A steering gearbox turns a wheel fork by walking round a fixed toothed ring. This is the gear on its output shaft. Heights are from the shaft's shoulder.

The shaft is 22 mm in diameter and 38 mm long above the shoulder, with a 6 × 6 mm key and an M6 thread in its end. A 40 mm retaining disc is screwed onto that end. Its 2 mm spigot, 21.8 mm across, enters the gear's bore, and it must press on the gear, not on the shaft.

The ring has 144 teeth, module 2.5, from 10 to 51 high, and its axis is 210 mm away. The ratio is 6:1. Below the ring, a plate ends at height 4, with an 80 mm opening round the shaft. The vehicle's frame is at 59.

Torque is 108 Nm, 215 Nm at peak, in both directions, at up to 60 rpm. The mesh is open to dust and greased. 300 a year.

At 6:1 the gear has 24 teeth: 60 mm on the pitch circle, 65 mm over the tips. Peak torque gives 215 / 0.030 = 7.2 kN on the teeth. Over a 31 mm face that is 93 N/mm² nominal, roughly 390 at the tooth root with the usual form factors. Each of its teeth also meets the ring six times as often as the ring's own. So it is 16MnCr5, hobbed and case hardened.

A 10 mm hub lifts the teeth to the ring's lower edge, and they end at 41, well inside the ring's height. The hub is 48 mm across, below the 53.75 mm root circle, so the hob runs out over it.

The gear is 41 mm long on a 38 mm shaft. The disc's spigot therefore stays 1 mm off the shaft's end, and the screw clamps the gear against the shoulder. The keyway leaves 10 mm of steel in the hub.

CAD program (CadQuery, mm):

```python
"""Pinion."""

import math
import cadquery as cq

LEAD_IN = 0.5

# Spur gear, 20 deg pressure angle; backlash comes off the tooth.
MODULE, TEETH, BACKLASH = 2.5, 24, 0.1
PITCH_D = MODULE * TEETH
TIP_D = MODULE * (TEETH + 2)
ALPHA = math.radians(20)


def polar(r, angle):
    return r * math.cos(math.radians(angle)), r * math.sin(math.radians(angle))


BOX_SHAFT = 22
PINION_HUB_D, PINION_HUB, PINION_H = 48, 10, 41
KEY_W = 6
KEYWAY_RISE = 2.8


def flank(r):
    """Half the angle that a tooth spans at radius r, in degrees."""
    at_r = math.acos(min(PITCH_D / 2 * math.cos(ALPHA) / r, 1))
    thick = MODULE * math.pi / 2 - BACKLASH
    return math.degrees(thick / PITCH_D + math.tan(ALPHA) - ALPHA - math.tan(at_r) + at_r)


def tooth():
    """One tooth on +X as (radius, angle): its foot, then three points of the involute."""
    root, top = PITCH_D / 2 - 1.25 * MODULE, PITCH_D / 2 + 1.05 * MODULE
    start = PITCH_D / 2 * math.cos(ALPHA)
    return [(r, flank(r)) for r in (root, start, (start + top) / 2, top)]


def tooth_gaps(z, height):
    """What the cutter takes from a blank, from height z up."""
    points, step = tooth(), 360 / TEETH
    sketch = cq.Workplane("XY", origin=(0, 0, z)).circle(TIP_D / 2 + MODULE)
    # The outline runs a little past the blank's tips.
    for k in range(TEETH):
        rise, fall = ([polar(r, k * step + side * a) for r, a in points] for side in (-1, 1))
        sketch = sketch.moveTo(*rise[0]) if k == 0 else sketch.lineTo(*rise[0])
        sketch = (
            sketch.lineTo(*rise[1])
            .threePointArc(rise[2], rise[3])
            .lineTo(*fall[3])
            .threePointArc(fall[2], fall[1])
            .lineTo(*fall[0])
        )
    return sketch.close().extrude(height)


hub = (
    cq.Workplane("XY")
    .circle(PINION_HUB_D / 2)
    .extrude(PINION_HUB)
    .faces("<Z")
    .edges()
    .chamfer(LEAD_IN)
)

blank = (
    cq.Workplane("XY", origin=(0, 0, PINION_HUB))
    .circle(TIP_D / 2)
    .extrude(PINION_H - PINION_HUB)
    .edges("%CIRCLE")
    .chamfer(LEAD_IN)
    .union(hub)
    .faces(">Z")
    .workplane(origin=(0, 0, 0))
    .hole(BOX_SHAFT)
    .edges(cq.selectors.RadiusNthSelector(0))
    .chamfer(LEAD_IN)
)

keyway_depth = BOX_SHAFT / 2 + KEYWAY_RISE
keyway = (
    cq.Workplane("XY")
    .center(keyway_depth / 2, 0)
    .rect(keyway_depth, KEY_W)
    .extrude(PINION_H)
)

result = blank.cut(keyway).cut(tooth_gaps(PINION_HUB, PINION_H - PINION_HUB))
```
